Behind the sample racks of a benchtop analyzer a wall closes the view into the machine. Measure from the middle of the front, the plinth's top and the wall's front face. The wall is welded at both ends to the plinth's top and to side cheeks that are flush with x = ±272 and run back to y = 13.9. The racks pass 5 in front of it, and a plastic fascia begins at height 93. A cap guide 66 wide comes through from height 80, and a steel bracket 48 wide stands behind the wall from height 66 and reaches forward through it at 89 to 91. A sensor's M5 barrel comes through at x = 0, height 60, and ends 2 in front of the wall. A code reader looks through at x = -20, over a width of 14 and up to height 64. Hands touch the edges. 400 a year.

This is a long flat face with a few openings, to be welded to steel, so I laser-cut it from 1.5 mm DC01 and bend it. No tool is needed at 400 a year.

It is 544 mm wide and 92.8 high, which leaves 0.2 mm under the fascia. Both ends turn back by 13.9 mm with a 6 mm outside radius. These returns stand on the cheeks, line up with their outer faces, and give the weld a straight edge.

The cap guide gets a notch 68 mm wide, 1 mm clear on each side. It starts at height 79 and is open at the top, which also lets the bracket through. The sensor's barrel passes through an 8 mm hole, 1.5 mm clear all round. The reader's slot is 14 mm wide and open at the bottom, up to height 64. Cut edges are broken by 0.3 mm for the hands; the round hole stays square-edged.

The part in FreeCAD (millimetres):

```python
"""Rack wall. The plinth's top, from which the brief measures heights, is at z = 124 here, and the wall's front face at y = 108."""

import FreeCAD as App
import Part
from FreeCAD import Vector

HALF = 272
TOP = 535
SKIN = 1.5
EDGE_BREAK = 0.3
SEAM_Y = 122
PLINTH_Z = 124
WALL_Y, WALL_R = 108, 6  # the wall behind the racks
FASCIA_Z = 217
TUBE_PITCH = 20
TUBE_SENSOR_Z = 184
TUBE_READER = (-TUBE_PITCH, 205, 133)
SIGHT_HALF, SIGHT = 7, (182, 180, 188)  # the code reader's slot: half its width; the last value is its top in this wall, the other two are for parts behind it
CAP_GUIDE = (10, 33)
CAP_GUIDE_Z = 204
BACK = Vector(0, 1, 0)


def rounded_box(x0, x1, y0, y1, z0, z1, r, picked):
    """A box with the picked edges rounded."""
    box = Part.makeBox(x1 - x0, y1 - y0, z1 - z0, Vector(x0, y0, z0))
    return box.makeFillet(r, [edge for edge in box.Edges if picked(edge)])


def front_upright(edge):
    return edge.BoundBox.ZLength > 1 and edge.CenterOfMass.y < SEAM_Y - 1


def window(u0, u1, v0, v1, r):
    """A cutter through the wall, with x from u0 to u1 and z from v0 to v1."""
    return rounded_box(u0, u1, WALL_Y - 1, WALL_Y + 3, v0, v1, r, lambda edge: edge.BoundBox.YLength > 1)


def sight_slot(start, end):
    return window(TUBE_READER[0] - SIGHT_HALF, TUBE_READER[0] + SIGHT_HALF, start, end, 3)


def rack_wall_blank():
    r = WALL_R - SKIN
    wall = rounded_box(-HALF, HALF, WALL_Y, SEAM_Y - 0.1, PLINTH_Z, FASCIA_Z - 0.2, WALL_R, front_upright)
    inside = rounded_box(-HALF + SKIN, HALF - SKIN, WALL_Y + SKIN, SEAM_Y + 1, PLINTH_Z - 1, FASCIA_Z + 1, r, front_upright)
    wall = wall.cut(inside)
    wall = wall.cut(window(-CAP_GUIDE[1] - 1, CAP_GUIDE[1] + 1, CAP_GUIDE_Z - 1, TOP, 2))  # for the cap guide and the steel bracket
    wall = wall.cut(Part.makeCylinder(4, 4, Vector(0, WALL_Y - 1, TUBE_SENSOR_Z), BACK))  # for the sensor's barrel
    wall = wall.cut(sight_slot(PLINTH_Z - 9, SIGHT[2]))  # the code reader looks through
    return wall.removeSplitter()


blank = rack_wall_blank()
t = SKIN


def narrow(face):
    return 2 * face.Area < t * sum(edge.Length for edge in face.Edges)


cut = [edge for face in blank.Faces if narrow(face) for edge in face.Edges]
piece = blank.makeChamfer(EDGE_BREAK, [
    edge for face in blank.Faces if not narrow(face) for edge in face.Edges
    if len(edge.Vertexes) == 2 and any(edge.isSame(other) for other in cut)
])

result = piece
Part.show(result)
```
